Two bare copper bars and their fuses distribute up to 278 A at 44.4 V in a small aircraft, and a dropped tool or spray must not reach them from above. Taking the middle of the upper bar as datum, bars and terminal screws spread from 40 mm to one side to 51 mm to the other, and from 7 mm in front to 36 mm behind. The highest cable terminal ends 35 mm above the base. The bare barrels of the upper terminals reach further out than the bars: the supply's to 52 mm on the first side, those of the three fuses to 49 mm behind. Two pillars with M3 inserts rise to 38 mm: one 33 mm to the first side and 31 mm behind, the other 48 mm to the second side and 2 mm in front. Mechanics take the part off to check the screws. Build rate: 60 aircraft a year, one in each.

The part has to insulate, stay put and come off easily. A flat plate does that, because the pillars already hold it about 3 mm above the highest terminal.

I make it 99 × 47 mm, so it overhangs the bars and terminal screws by at least 2 mm on every side, with 3 mm corner radii. PA12 doesn't conduct, so a plate that is pressed down or slips during removal can't bridge the bars. At 2 mm thick it is stiff enough between two screws at opposite corners. It is sintered, since 60 flat plates a year fit into spare room in any powder build and need no tool.

The two holes are 3.4 mm, for M3 screws into the pillars. The sides stay open for the cables, so the plate protects only from above. Even there it isn't enough alone: the supply terminal's barrel sticks out 8 mm past its edge and those of the three fuse terminals 11 mm, and if they were bare, a dropped tool could short them to the lower bar's terminals. So I ask the cables' designer for an adhesive-lined heat-shrink sleeve on each of these four barrels, no more than 1 mm thick, from the cable's insulation to 2 mm inside the plate's edge. The plate still clears the sleeves by about 2 mm. All four must be on before the bars go live.

The part in CadQuery (millimetres):

```python
"""Bus cover."""

import cadquery as cq

BUS_PLAN = (-44, 55, -9, 38)  # the upper terminals' barrels reach past it and need insulating sleeves
BUS_PILLARS = ((-33, 31), (48, -2))
BUS_COVER_T = 2

x0, x1, y0, y1 = BUS_PLAN

cover = (
    cq.Workplane("XY")
    .box(x1 - x0, y1 - y0, BUS_COVER_T, centered=False)
    .translate((x0, y0, 0))
    .edges("|Z")
    .fillet(3)
    .cut(cq.Workplane("XY").pushPoints(BUS_PILLARS).circle(1.7).extrude(BUS_COVER_T))
)

result = cover
```
